When a folding arm snags, its actuator pushes or pulls this lever, which works a spring link. One lever serves each of two arms, and a single design for both hands is wanted. Quantity: 40 a year.

From the post axis, heights above the lever's base:
- post 12 mm, with 50 mm of height for the lever between bush flanges; a disc spring on the upper flange, squeezed by 0.3 mm, presses them together with 930 N for drag;
- actuator eye 11.6 mm thick on an 8 mm pin, 50 mm to the front, centred at 11 mm on one hand and 36 mm on the other; 480 N;
- link 10 mm thick on an 8 mm pin, 40 mm to the rear, at 14.5 or 39.5 mm; 395 N;
- swing 21 degrees each way, ended by an 8 mm pin that projects downward 25 mm to the front;
- a switch plunger faces the rear end, 49 mm from the axis and centred at 2.5 mm, and must be released a few degrees off the middle.

Spray must not seize it.

Both hands differ only in height, so I cut both slots at each end, and every lever fits either side. All four are 12.2 mm wide, centred at 11 and 36 mm in front and at 14.5 and 39.5 mm behind.

The blank is 6061 flat bar, 20 × 60 mm and 108 mm long. Top and base are milled to a height of 50 ± 0.05 mm: bar as bought can be some tenths out, and 0.1 mm changes the disc spring's force by about 30%. Pin and bush holes are reamed in a jig, then the slots are milled. At the post, where a 14 mm bush hole leaves 6 mm of the 20, 480 N × 50 mm gives only 11 MPa, so aluminium is ample. Anodising and polymer bushes keep it free in spray.

The rear end is a 10 mm radius, which acts as a cam: as the lever turns, the end draws back from the plunger. The stop pin is pressed 15 mm into the base. An M4 thread in each end face, between the slots, takes a set screw that locks the 8 mm pin.

The model, in build123d:

```python
"""The lever. From its post's axis z runs to the front, and y up from its base; the right arm's actuator and link take the lower slots, the left one's the upper."""

from collections import namedtuple
from math import radians, sin, tan
from build123d import *

PLATE_Z = 243
PLATE_T = 6
PLATE_TOP = PLATE_Z + PLATE_T
EYE_T = 11.6
EYE_PIN = 8
EYE_SPACER = 3.5
ACTUATOR_Z = {1: PLATE_Z - EYE_SPACER - 6, -1: PLATE_TOP + EYE_SPACER + 6}  # the right one passes under the left
ROCKER_Z = 222.5
ROCKER_W, ROCKER_H, ROCKER_ARM, ROCKER_TAIL, ROCKER_NOSE, ROCKER_THROAT, TAIL_THROAT = 20, 50, 50, 40, 9, 11, 15
POST_D = 12
STOP_PIN_IN = 15
STOP_ARM = 25
LINK_Z = {1: 237, -1: 262}
PITCH = {3: 0.5, 4: 0.7, 5: 0.8, 6: 1, 8: 1.25, 12: 1.5}
BUSH = {12: (14, 20, 12), 14: (16, 22, 9)}
PRESS = 0.03
DOWEL_SEAT = 8 - PRESS  # for ISO 2338 pins of 8 m6: an undersize reamer
UP = (0, 0, 1)
DOWN = (0, 0, -1)
NORTH = (0, 1, 0)
SOUTH = (0, -1, 0)


def outline(corners):
    """A closed outline through (x, y) or (x, y, size): a size above 0 rounds the corner, one below 0 chamfers it."""
    points, runs = [Vector(*c[:2]) for c in corners], []
    for k, corner in enumerate(corners):
        here, size = points[k], corner[2] if len(corner) > 2 else 0
        back, on = (points[k - 1] - here).normalized(), (points[(k + 1) % len(points)] - here).normalized()
        half = radians(back.get_angle(on)) / 2
        reach = size / tan(half) if size > 0 else -size
        crown = here + (back + on).normalized() * (size / sin(half) - size) if size > 0 else None
        runs.append((here + back * reach, crown, here + on * reach))
    edges = []
    for (start, crown, end), following in zip(runs, runs[1:] + runs[:1]):
        if (end - start).length > 1e-6:
            edges.append(Edge.make_line(start, end) if crown is None else Edge.make_three_point_arc(start, crown, end))
        if (following[0] - end).length > 1e-6:
            edges.append(Edge.make_line(end, following[0]))
    face = Face(Wire(edges))
    return face if face.normal_at().Z > 0 else -face


def half_section(corners):
    """The section of a turned piece, from (radius, z) corners."""
    return Plane.XZ * outline(corners)


Drilling = namedtuple("Drilling", "at along d depth kind blind sink spare", defaults=("plain", False, 0, 3))  # kind: plain, tap or ream; spare: pitches drilled past a blind thread


def core_depth(hole):
    """How deep the full diameter of the drill goes."""
    return hole.depth + (0 if not hole.blind else hole.spare * PITCH[hole.d] if hole.kind == "tap" else 1)


def drill(holes):
    """Cuts drilled, tapped, reamed and countersunk holes into the part being built."""
    cutters = []
    for hole in holes:
        r, deep = hole.d / 2, core_depth(hole)
        core = r - PITCH[hole.d] / 2 if hole.kind == "tap" else r - 0.1 if deep > hole.depth else r
        mouth = [(hole.sink / 2, -1), (hole.sink / 2, 0), (r, hole.sink / 2 - r)] if hole.sink else [(r, -1)]
        floor = [(core, hole.depth), (core, deep)] if deep > hole.depth else []
        tip = (0, deep + core * tan(radians(31)) if hole.blind else deep)
        shape = Solid.revolve(half_section([(0, -1), *mouth, (r, hole.depth), *floor, tip]), 360, Axis.Z)
        cutters.append(Plane(hole.at, z_dir=hole.along) * shape)
    add(cutters, mode=Mode.SUBTRACT)


def block(x, y, z, mode=Mode.ADD):
    """A box from its ranges."""
    add(Solid.make_box(x[1] - x[0], y[1] - y[0], z[1] - z[0], Plane((x[0], y[0], z[0]))), mode=mode)


def rod(start, along, d, length, mode=Mode.ADD):
    add(Solid.make_cylinder(d / 2, length, Plane(start, z_dir=along)), mode=mode)


ROCKER_ENDS, CLEVIS_W = (-ROCKER_TAIL - ROCKER_NOSE, ROCKER_ARM + ROCKER_NOSE), EYE_T + 0.6
CLEVISES, TAIL_CLEVISES = ([z - ROCKER_Z for z in heights.values()] for heights in (ACTUATOR_Z, LINK_Z))
ROCKER_LOCK, TAIL_LOCK, TAIL_R = sum(CLEVISES) / 2, sum(TAIL_CLEVISES) / 2, ROCKER_W / 2
ROCKER_HOLES = [*(Drilling((0, ROCKER_H, z), SOUTH, d, ROCKER_H, "ream", sink=d + 0.6) for z, d in ((0, BUSH[POST_D][0]), (ROCKER_ARM, EYE_PIN), (-ROCKER_TAIL, EYE_PIN))),
                Drilling((0, 0, STOP_ARM), NORTH, DOWEL_SEAT, STOP_PIN_IN, "ream", True),
                Drilling((0, ROCKER_LOCK, ROCKER_ENDS[1]), DOWN, 4, ROCKER_NOSE - 3, "tap"), Drilling((0, TAIL_LOCK, ROCKER_ENDS[0]), UP, 4, ROCKER_NOSE - 3, "tap")]

half, (tail, nose) = ROCKER_W / 2, ROCKER_ENDS
with BuildPart() as part:
    with BuildSketch(Plane.XZ):
        add(outline([(-half, tail + TAIL_R), (half, tail + TAIL_R), (half, nose), (-half, nose)]))
        with Locations((0, tail + TAIL_R)):
            Circle(TAIL_R)  # the snag switch's cam
    extrude(amount=-ROCKER_H)
    for heights, span in ((CLEVISES, (ROCKER_ARM - ROCKER_THROAT, nose)), (TAIL_CLEVISES, (tail, TAIL_THROAT - ROCKER_TAIL))):
        for y in heights:
            block((-half, half), (y - CLEVIS_W / 2, y + CLEVIS_W / 2), span, Mode.SUBTRACT)
    drill(ROCKER_HOLES)
    rod((0, 0, STOP_ARM), NORTH, DOWEL_SEAT, STOP_PIN_IN + 1, Mode.SUBTRACT)  # the reamer runs on past the pin

result = part.part
```
